A portable grill is carried, and its hot lid lifted, by this one grip. Heights run from the lid's rim plane.
- Lid: round crown, flat at 56 mm out to radius 45, then rising at 16°, to 62 mm at radius 65.
- Two M4 screws come from inside at radius 65, on opposite sides, square to that slope. They reach 10 mm above the sheet. Fibre washers, 20 mm across and 0.8 thick, lie on the lid there.
- Room: a vent begins at radius 82; top at 140 mm at most.
- Four fingers, with 30 mm of height wanted.
- Load: 120 N upward.
- Bare hand while the fire burns; rain.
- 100,000 a year, low cost.

A bare hand over a fire calls for a poor conductor that does not soften, so the handle is phenolic, moulded in one piece.

It is an arch 22 mm wide with its top at 113 mm. Four scallops guide the fingers, and the crowned faces suit the palm. The thinnest part of the grip, 9.5 mm deep, is 49 mm from a screw: 60 × 49 / 230 = 13 MPa, which phenolic bears easily. The feet are cut to the crown's slope and stand on the fibre washers.

To avoid moulded inserts, a hexagonal pocket over each screw opens at the back. It is 7.1 mm across flats and holds a plain M4 nut on 4.5 mm of phenolic. The pockets are upright for the mould's slides, so a short slot below lets the leaning screw through.

Finger room is 44 mm in the middle, 36 under the ridges beside it and 31 at the outer fingers. The outer fingers set the arch's height: with its top at 105 mm they would have 23, which misses the 30 mm by 7 and brings a bare finger too near the hot lid. The taller arch meets the lid farther out, at radius 81, which is still 1 mm short of the vent.

The model, in CadQuery:

```python
"""Handle."""

from math import cos, radians, sin, sqrt, tan
import cadquery as cq

CROWN_R = 79
CROWN_Z = 66
CROWN_SLOPE = 16


def crown_z(r):
    return CROWN_Z - (CROWN_R - r) * tan(radians(CROWN_SLOPE))


ARCH_R, ARCH_Z, HANDLE_W, HANDLE_CROWN, HANDLE_EDGE = 95, 18, 22, 2, 1.2  # ARCH_Z keeps the outer fingers off the hot lid
GRIP_ROWS = [(0, 82), (10, 85.5), (22, 80), (32, 81.5), (42, 76.5), (52, 72), (60, 69)]
HANDLE_SCREW_R, POCKET_AF = 65, 7.1  # the holes in its back are six-sided, and each holds an M4 nut
POCKET_H = 30
POCKET_FLOOR = 4.5
HANDLE_SLOT_L = 5.7
HANDLE_SLOT_W = 4.4
FIBRE_T = 0.8
NUTS = {3: (5.5, 2.4, 3.7), 4: (7, 3.2, 3.2)}  # across flats, height of the hexagon, height
HANDLE_SEATS = [
    cq.Location((0, 0, 0), (0, 0, 1), a)
    * cq.Location((HANDLE_SCREW_R, 0, crown_z(HANDLE_SCREW_R)))
    * cq.Location((0, 0, 0), (0, 1, 0), -CROWN_SLOPE)
    for a in (0, 180)
]
NUT_SEATS = [s * cq.Location((0, 0, FIBRE_T + POCKET_FLOOR)) for s in HANDLE_SEATS]


def handle_body():
    """The scalloped arch, crowned above and below, with feet that follow the lid's crown and bear on its fibre washers."""
    def at(angle, r):
        return r * sin(radians(angle)), ARCH_Z + r * cos(radians(angle))

    grip = [(-a, r) for a, r in GRIP_ROWS[:0:-1]] + GRIP_ROWS
    end = GRIP_ROWS[-1][0]
    sections = []
    for y, inset in ((-HANDLE_W / 2, HANDLE_CROWN), (0, 0), (HANDLE_W / 2, HANDLE_CROWN)):
        under = [at(a, r + inset / 2) for a, r in reversed(grip)]
        section = (
            cq.Workplane("XZ")
            .workplane(offset=y)
            .moveTo(*at(-end, ARCH_R - inset))
            .threePointArc(at(0, ARCH_R - inset), at(end, ARCH_R - inset))
            .lineTo(*under[0])
            .spline(under[1:], includeCurrent=True)
            .close()
        )
        sections.append(section.val())

    body = (
        cq.Workplane(obj=cq.Solid.makeLoft(sections))
        .faces("|Y")
        .edges()
        .filter(lambda e: e.Length() > ARCH_R)
        .fillet(HANDLE_EDGE)
    )
    lift = FIBRE_T / cos(radians(CROWN_SLOPE))
    lid = (
        cq.Workplane("YZ")
        .polyline([(10, 0), (ARCH_R, 0), (ARCH_R, crown_z(ARCH_R) + lift), (10, crown_z(10) + lift)])
        .close()
        .revolve(360, (0, 0, 0), (0, 1, 0))
    )
    return body.cut(lid)


def nut_pocket():
    """The hole in the handle's back: an upright hexagon down to the nut's sloping seat, and a slot for the leaning screw."""
    x, _, z = NUT_SEATS[0].toTuple()[0]
    lean = sin(radians(CROWN_SLOPE))
    stretch = NUTS[4][1] * lean

    def hexagon(flat):
        corner = 2 * flat / sqrt(3)
        return [
            (corner, 0),
            (corner / 2, flat),
            (-stretch - corner / 2, flat),
            (-stretch - corner, 0),
            (-stretch - corner / 2, -flat),
            (corner / 2, -flat),
        ]

    pocket = (
        cq.Workplane("XY", origin=(x, 0, z - 2))
        .polyline(hexagon(POCKET_AF / 2))
        .close()
        .workplane(offset=POCKET_H)
        .polyline(hexagon(POCKET_AF / 2 + POCKET_H * tan(radians(0.5))))
        .close()
        .loft()
    )
    above_seat = cq.Workplane(cq.Plane(NUT_SEATS[0])).rect(60, 60).extrude(2 * POCKET_H)
    slot = (
        cq.Workplane("XY", origin=(x + POCKET_FLOOR * lean / 2, 0, z + 2))
        .slot2D(HANDLE_SLOT_L, HANDLE_SLOT_W)
        .extrude(-POCKET_FLOOR - 6, taper=0.5)
    )
    return pocket.intersect(above_seat).union(slot)


pocket = nut_pocket()
result = handle_body().cut(pocket).cut(pocket.rotate((0, 0, 0), (0, 0, 1), 180))
```
